Bracket between the elbow drive of a robot's left arm and the forearm. Datum: the elbow's axis along y; the forearm points down, toward −z.

- Elbow output: face at y = −16, looking toward −y; 20 mm pilot; six M4 on a 44 mm circle.
- Forearm actuator: output face at z = −98, looking up, centred on the z axis; 16 mm pilot; four M4 on a 27 mm circle.
- The elbow closes by 135°. The upper arm's square corner then comes to x = 9, z = −64, and its edges run away toward +x at 45° up and down. On the upper edge, 11 mm from the corner and at y = −19, a 7 mm screw head stands 4 mm proud.
- A cable bundle crosses from the outer side to the actuator; it needs a 14 mm bushed way.
- A cover is held by two M3 screws along y.
- The elbow drive peaks at 70 Nm, and the forearm actuator at 34 Nm about the z axis.

Needed: 500 a year.

The two outputs face at right angles, so this is an L: an 8 mm web on the elbow and an 8 mm foot on the forearm actuator, both 56 mm wide. It is milled from 6061-T6, since both pilot bores must be true to each other and 500 a year don't pay for a forging die.

The closing elbow decides the shape. A right-angled notch, its point at x = 4, z = −62 and rounded to 8.5 mm, lets the upper arm's corner and its screw head in with about 1 mm to spare. It leaves the web 35.5 mm wide. At peak torque that section sees 70,000 / (8 × 35.5² / 6) = 42 MPa, against a yield of about 240. Even with the large radius, so deep a notch can double that at its root, to about 85 MPa. The forearm actuator's peak twists the same section: 34,000 / (0.286 × 35.5 × 8²) = 52 MPa of shear. Both at once come to √(85² + 3 × 52²) = 124 MPa, about half the yield.

The cable way sits at x = −9, z = −74, below the notch's point, where the web is wider again. The cover's two threads lie above and below the notch.

CAD program (CadQuery, mm):

```python
"""Elbow blade left."""

import cadquery as cq

CLEAR = {4: 4.5}
LARGE = dict(pilot=20, thread=4, output=(44, 6, 0))
MEDIUM = dict(pilot=16, thread=4, output=(27, 4, 45))
LEG = 8
CABLE_WAY = 14
BLADE_WAY = (-9, -74)
ELBOW_Y = -16
CROOK = (4, -62)
FOREARM_TWIST = 98
CUFF_HOLES = [(-19, -42), (10, -82)]


def side():
    """The inner face of the blade, facing -y."""
    return cq.Workplane("XZ", origin=(0, ELBOW_Y, 0))


def foot():
    """The underside of the flange on the forearm drive."""
    return cq.Workplane("XY", origin=(0, 0, -FOREARM_TWIST))


def output_seat(drive, plane):
    """The holes of a plate on a drive's output: an H7 pilot bore and the bolt circle."""
    d, count, first = drive["output"]
    return (
        plane.circle(drive["pilot"] / 2)
        .polarArray(d / 2, first, 360, count)
        .circle(CLEAR[drive["thread"]] / 2)
        .extrude(LEG)
    )


blade = (
    side()
    .moveTo(0, (28 - FOREARM_TWIST) / 2)
    .rect(56, 28 + FOREARM_TWIST)
    .extrude(LEG)
    .edges("|Y and >Z")
    .fillet(27)
)

flange = (
    foot()
    .moveTo(0, (20 + ELBOW_Y) / 2)
    .rect(56, 20 - ELBOW_Y)
    .extrude(LEG)
    .edges("|Z and >Y")
    .fillet(18)
)

# The notch that takes the upper arm when the elbow closes.
x, z = CROOK
crook = (
    cq.Workplane("XZ")
    .polyline([(x + 50, z - 50), (x + 50, z + 50), (x, z)])
    .close()
    .extrude(40, both=True)
    .edges("|Y and <X")
    .fillet(8.5)
)

result = (
    blade.union(flange)
    .cut(output_seat(LARGE, side()))
    .cut(output_seat(MEDIUM, foot()))
    .cut(side().pushPoints(CUFF_HOLES).circle(3 / 2).extrude(LEG))
    .cut(side().pushPoints([BLADE_WAY]).circle(CABLE_WAY / 2).extrude(LEG))
    .cut(crook)
)
```
